Inside a robot arm's shoulder, a 12 mm cable harness ends its coil and dives alongside a motor into the arm; it must be tied at the coil's end and again on the way down. Datums are the motor's axis and the wall it is bolted to. Two M4 threads in that wall lie 54.5 mm from the axis, 5 mm to each side. The motor is 80 mm square and 122 long. Round it, from 78 to 124 mm above the wall, is a fixed bore of 120 mm, in which motor, harness and this part swing by 223° together. The coil's end lies about 132 mm above the wall, and a fixed cable guide begins at 142 mm. The harness may pull with 10 N. The space is closed and dry; production is 200 arms a year, with one in each.

Between the motor's flat side, 40 mm from the axis, and the bore at 60 mm there is room for a thin strap and the harness, but little more. I use 2.5 mm mild steel, cut by laser, bent once and zinc plated. The leg stands 42 mm from the axis, 2 mm off the motor, and the harness lies on its outer side.

The leg is 20 mm wide and ends in a head of 29 × 46 mm, widened to one side. Its top is 135 mm above the wall: 11 mm out of the bore, and 7 mm below the guide. One slot near the top edge ties the coil's end, a second ties the harness after it has turned downward, and a third tie goes round the plain leg just below the bore, 66 mm above the wall.

Pulled outward by 10 N at 132 mm, the foot sees 1,320 N mm. Across its two holes that is 1,320 / 11.5 = 115 MPa, half of the steel's yield.

CAD program (build123d, mm):

```python
"""Shoulder bracket. Z = 0 lies on the wall. X = 0 is the leg's inner side, 42 mm from the motor's axis, and X points away from that axis."""

import math
from collections import namedtuple
from build123d import *

Thread = namedtuple("Thread", "pitch clear head sink")
METRIC = {3: Thread(0.5, 3.4, 5.5, 6.5), 4: Thread(0.7, 4.5, 7, 8), 5: Thread(0.8, 5.5, 8.5, 9.5), 6: Thread(1, 6.6, 10, 11), 8: Thread(1.25, 9, 13, 15),
          10: Thread(1.5, 11, 16, 18), 12: Thread(1.75, 13.5, 18, 20)}
TIE_SLOT = (5.5, 2.5)
BRACKET_W = 20
BRACKET_T = 2.5
BRACKET_FOOT = 17.5
BRACKET_SCREWS = [(12.5, y) for y in (-5, 5)]
Bracket = namedtuple("Bracket", "at height tongue")  # the leg's distance from the motor's axis, the height of its top above the wall, and the length of a tongue, which this bracket lacks
BRACKET_2 = Bracket(42, 135, 0)
FLAG, FLAG_TIES = (29, 46), ((13, 3), (-6, 30))  # the head's width and height; the ties on it, aside and below its top
WAYS = {sign + axis: Vector(*[(1 if sign == "+" else -1) * (axis == other) for other in "XYZ"]) for sign in "+-" for axis in "XYZ"}
SHEETS = {"X": Plane.YZ, "Y": Plane.XZ, "Z": Plane.XY}


def sheet(way, level):
    return Plane(WAYS[way] * level, SHEETS[way[1]].x_dir, SHEETS[way[1]].z_dir)


def rounded(width, height, radius, at=(0, 0)):
    with BuildSketch() as outline:
        with Locations(at):
            RectangleRounded(width, height, radius)
    return outline.sketch


def prism(outline, way, start, end, taper=0):
    """An outline carried along a way from one level to another."""
    with BuildPart() as solid:
        extrude(sheet(way, start) * outline, abs(end - start), dir=WAYS[way] * math.copysign(1, end - start))
        if taper:
            walls = [f for f in solid.faces() if abs(f.normal_at().dot(WAYS[way])) < 0.5]
            draft(walls, Plane(WAYS[way] * start, z_dir=WAYS[way] * math.copysign(1, end - start)), taper)
    return solid.part


def flag_leg(bracket):
    """The coil is tied along the head's top edge, and again along its side, after a bend that lies flat on it."""
    (top_y, top_z), (side_y, side_z) = FLAG_TIES
    with BuildSketch() as leg:
        with Locations((0, 2 * BRACKET_T)):
            Rectangle(BRACKET_W, bracket.height - FLAG[1], align=(Align.CENTER, Align.MIN))
        add(rounded(*FLAG, 4, ((FLAG[0] - BRACKET_W) / 2, bracket.height - FLAG[1] / 2)))
        with Locations(Pos(top_y, bracket.height - top_z - 7), Pos(side_y + 7, bracket.height - side_z) * Rot(0, 0, 90)):
            SlotOverall(*TIE_SLOT, mode=Mode.SUBTRACT)
    return leg.sketch


leg = flag_leg(BRACKET_2)
wide = BRACKET_W
foot = BRACKET_FOOT
places = BRACKET_SCREWS

t = BRACKET_T
with BuildPart() as strap:
    with BuildSketch(Plane.XZ) as section:
        Polygon((0, 0), (foot, 0), (foot, t), (t, t), (t, 3 * t), (0, 3 * t), align=None)
        for corner, radius in (((0, 0), 2 * t), ((t, t), t)):
            fillet(section.vertices().sort_by_distance(corner)[0], radius)
    extrude(amount=wide / 2, both=True)
    add(prism(leg, "+X", 0, t))
    with Locations(*places):
        Cylinder(METRIC[4].clear / 2, 4 * t, mode=Mode.SUBTRACT)

result = strap.part
```
